The roof of a lunar lander is a ribbed aluminium plate, 1,128 mm square, whose upper side is open in triangular pockets of up to 140 mm a side. One cover a year is needed to close them and carry ten solar strings, each 216 × 546 mm and 0.15 kg. The strings' leads go down through a 12 mm hole, 80 mm from the centre along one of the square's centre lines. Launch brings 6 g. In space the roof faces the sun. The cover is glued to the plate in dabs, with gaps between them through which the pockets vent.

Solar cells crack if their base bends, so the cover has to stay flat over the open pockets. With the cells it weighs about 4 kg per square metre and presses with some 230 Pa at 6 g. A 1 mm sheet over a 140 mm triangle then sags by about 0.01 mm, so thicker metal would only add mass. This holds only while the pockets vent: air sealed in at ground pressure would press with some 100,000 Pa in space, over 400 times as much, and bend the sheet enough to crack the cells. The glue must therefore never run in a closed line round a pocket.

I use 5052-H32 sheet, laser-cut to the full 1,128 mm square, so that every rib and the whole border support it. One piece avoids a seam under the cells. Aluminium also expands with the plate below as the sun heats the roof. The only opening is the 12 mm lead hole. The sheet is anodised, which insulates it and helps the bare strips to radiate heat.

The model, in CadQuery:

```python
"""Roof skin."""

import cadquery as cq

SKIN_T = 1
ROOF_HALF = 564
ROOF_PORT = (80, 0)
ROOF_GROMMET_D = 12

result = (
    cq.Workplane("XY")
    .box(2 * ROOF_HALF, 2 * ROOF_HALF, SKIN_T, centered=(True, True, False))
    .faces(">Z")
    .workplane(origin=(0, 0, SKIN_T))
    .pushPoints([ROOF_PORT])
    .hole(ROOF_GROMMET_D)
)
```
